An operator frees a vehicle lift's four safety locks by turning a short horizontal shaft at the front crossbeam. Design the handle for it.

- The shaft ends in a steel hub, 32 mm in diameter and 30 mm long. The handle joins the hub's side, 9 mm from its outer end.
- From that point, the beam's wall is 23.5 mm behind, and the post's face is 178 mm to the side of the shaft.
- The shaft turns 38 degrees and needs 4.3 Nm, before friction. The hand should feel less than 100 N.
- It must survive 250 N at its very end.
- Fingers need at least 50 mm between grip and beam.
- Pulled, the handle leans 26 degrees toward the post and travels with the beam past a fixed oil tank, whose face is 165.5 mm to the side of the shaft. At least 100 mm must stay free between them.
- Used daily, indoors, with bare or gloved hands.
- 1,000 a year.

The handle has to reach out from the shaft for leverage and away from the beam for the fingers. One bent bar does both: it rises 40 mm from the hub, then turns 60 degrees outward for a 150 mm grip. The grip's middle is about 94 mm from the shaft's axis, so 4.3 Nm takes some 46 N. The outer 110 mm of the grip stand 50 mm or more clear of the beam's wall; at the bend the gap falls to about 31 mm, short of the 50 asked. A gloved hand takes about 100 mm of grip, so it fits beyond the bend; a 110 mm grip would have only 70 mm clear, some 30 mm too little. The short neck keeps the pulled tip about 101 mm from the oil tank; on a 55 mm neck the same grip would pass it at 95 mm, short of the 100 asked.

The bar is 14 mm round S235. With 250 N at the tip, bending and twist at the root add up to about 150 MPa, against 235 MPa at yield. A 10 mm bar would reach about 410 MPa and stay bent.

It is cut and bent once, to a 28 mm radius on its centre line. Tumbling takes the sharp edges off the ends, since hands touch them. After welding to the hub it is zinc plated.

The model, in FreeCAD:

```python
"""Release handle. The origin is where the bar meets the hub; x runs up the neck, away from the shaft, and y away from the beam."""

from math import cos, radians, sin, tan

import FreeCAD as App
import Part
from FreeCAD import Vector

HANDLE_D = 14
HANDLE_NECK = 40
HANDLE_L = 150
HANDLE_BEND = 60
HANDLE_R = 28

# length the bend takes from each straight
setback = HANDLE_R * tan(radians(HANDLE_BEND / 2))


def polar(length, angle):
    return Vector(length * cos(radians(angle)), length * sin(radians(angle)), 0)


corner = Vector(HANDLE_NECK, 0, 0)
bend_start = corner - Vector(setback, 0, 0)
bend_mid = bend_start + Vector(0, HANDLE_R, 0) + polar(HANDLE_R, HANDLE_BEND / 2 - 90)
bend_end = corner + polar(setback, HANDLE_BEND)

path = Part.Wire([
    Part.LineSegment(Vector(0, 0, 0), bend_start).toShape(),
    Part.Arc(bend_start, bend_mid, bend_end).toShape(),
    Part.LineSegment(bend_end, corner + polar(HANDLE_L, HANDLE_BEND)).toShape(),
])

profile = Part.Wire([Part.makeCircle(HANDLE_D / 2, Vector(0, 0, 0), Vector(1, 0, 0))])
result = path.makePipeShell([profile], True, False)
Part.show(result)
```
